The camera on a robot's wrist looks out through the front of its housing, and a ring of lamps round the lens has to light the work evenly without glare. Design that front, 500 a year, to close a shell whose edge is a rounded oblong of 53.9 × 66.8 mm with a foam seal, cut away at two corners (beyond about x = −15 and y = ±20 from the lens axis) so that a screwdriver can pass. The Ø17 lens stands 2.5 mm out of that edge and needs a Ø22 × 1.1 glass window; M2.5 cap screws at (17, ±19) and (−21, ±13), each with a Ø5 × 1 mm sealing washer under its head, run through Ø5 posts of the shell, flush with its edge, to pillars that end 4.5 mm behind the edge, and students will knock it and coolant will splash it.

The front must spread lamp light, take knocks and stand coolant, so it is moulded in a translucent polyamide of the PA12 type, which is tough, diffuses and bears all three. Polycarbonate is tough and diffuses too, but the amines in water-mixed coolants craze and crack it, first round the screws, where it is stressed.

Its depth follows from the lens: 2.5 mm of lens, 0.9 mm of air, 1.1 mm of glass and a 2.5 mm front wall make 7 mm. The window is bonded behind a Ø18 opening that flares to Ø22 outside, which leaves a 2 mm seat all round. PA12 takes adhesive less readily than polycarbonate, so the seat is primed first.

The side walls are 2.2 mm, close to the front's 2.5, so the part cools evenly. The outline follows the shell, including the two cut corners, and the front edge, except at the cuts, is rounded by 2.5 mm for hands.

The screw heads sink 3.5 mm into bosses, whose feet press on the shell's posts, so that the screws do not bend the thin front. The sinks and clearance holes are tapered to leave the mould. A shallow round recess sits beside the lens.

The part in build123d (millimetres):

```python
"""Camera face. Translucent PA12 plate before the ring light, with the lens opening and a shallow round recess.

The pod is the camera's housing. x and y count from the axis of the robot's wrist, so the lens axis is at x = 75.
The front looks toward -z: the shell's edge is at z = -174, and the front's outside at -181.
"""

from math import cos, radians, sin
from build123d import *

CLEAR = {2: 2.4, 2.5: 2.9, 3: 3.4, 4: 4.5, 5: 5.5}
PILLAR_SCREW = 2.5
POD_FACE = [(-174, 47.3, 101.2, 33.4, 3.2), (-181, 47.6, 100.8, 32.9, 3.2)]
LENS_X = 75
POD_WALL = 2.2
SCOOP_X, SCOOP_Y, SCOOP_Z = 60, 20, -121
FACE_SCREWS = [(92, 19), (92, -19), (54, 13), (54, -13)]
FACE_WALL, FACE_SINK, FACE_EDGE = 2.5, 3.5, 2.5
UP = (Align.CENTER, Align.CENTER, Align.MIN)
DOWN = (Align.CENTER, Align.CENTER, Align.MAX)


def polar(r, angle):
    return r * cos(radians(angle)), r * sin(radians(angle))


FLIP = Rot(180, 0, 0)


def drill(d, depth):
    Cylinder(d / 2, depth, align=DOWN, mode=Mode.SUBTRACT)


def pod_outline(z, inner, outer, half, fullness, inset=0):
    middle, deep = (inner + outer) / 2, (outer - inner) / 2 - inset
    points = []
    for t in range(0, 360, 15):
        c, s = polar(1, t)
        reach = (abs(c) ** fullness + abs(s) ** fullness) ** (-1 / fullness)
        points.append((middle + deep * c * reach, (half - inset) * s * reach, z))
    across = Vector(0, points[1][1], 0)
    return Wire([Edge.make_spline(side, [way * across, -way * across], parameters=list(range(13)), scale=False) for side, way in ((points[:13], 1), (points[12:] + points[:1], -1))])


def pod_loft(rows, inset=0):
    return Solid.make_loft([pod_outline(*row, inset) for row in rows])


def pod_scoops(inset=0):
    """The two flutes that lead to the pod's screws, or with an inset the walls round them."""
    with BuildPart() as scoops:
        with BuildSketch(Plane.XY.offset(SCOOP_Z + inset)):
            with Locations((SCOOP_X - 15, SCOOP_Y + 15), (SCOOP_X - 15, -SCOOP_Y - 15)):
                RectangleRounded(30 + 2 * inset, 30 + 2 * inset, 5 + inset)
        extrude(amount=-65, taper=-0.8)
    return scoops.part


def camera_face_body():
    back, front = POD_FACE[0][0], POD_FACE[-1][0]
    with BuildPart() as body:
        add(pod_loft(POD_FACE))
        fillet(body.faces().sort_by(Axis.Z)[0].edges(), FACE_EDGE)
        add(pod_scoops(), mode=Mode.SUBTRACT)
        with Locations(*(Pos(x, y, front) * FLIP for x, y in FACE_SCREWS)):
            Cone(2.6, 2.9, FACE_SINK, align=DOWN, mode=Mode.SUBTRACT)
            Cone(CLEAR[PILLAR_SCREW] / 2, CLEAR[PILLAR_SCREW] / 2 + 0.15, back - front, align=DOWN, mode=Mode.SUBTRACT)
        with Locations(Pos(LENS_X, 0, front) * FLIP):
            Cone(9, 11, 1.2, align=DOWN, mode=Mode.SUBTRACT)
            drill(18, FACE_WALL)
        with Locations(Pos(LENS_X + 10, -25, front) * FLIP):
            Cone(3.3, 3.7, 1, align=DOWN, mode=Mode.SUBTRACT)
    return body.part


def camera_face_room():
    with BuildPart() as room:
        add(pod_loft(POD_FACE, POD_WALL))
        split(bisect_by=Plane.XY.offset(POD_FACE[-1][0] + FACE_WALL))
        add(pod_scoops(POD_WALL), mode=Mode.SUBTRACT)
        with Locations(*((x, y, POD_FACE[-1][0]) for x, y in FACE_SCREWS)):
            Cone(4.5, 3.9, 8, align=UP, mode=Mode.SUBTRACT)
    return room.part


with BuildPart() as face:
    add(camera_face_body())
    add(camera_face_room(), mode=Mode.SUBTRACT)

result = face.part
```
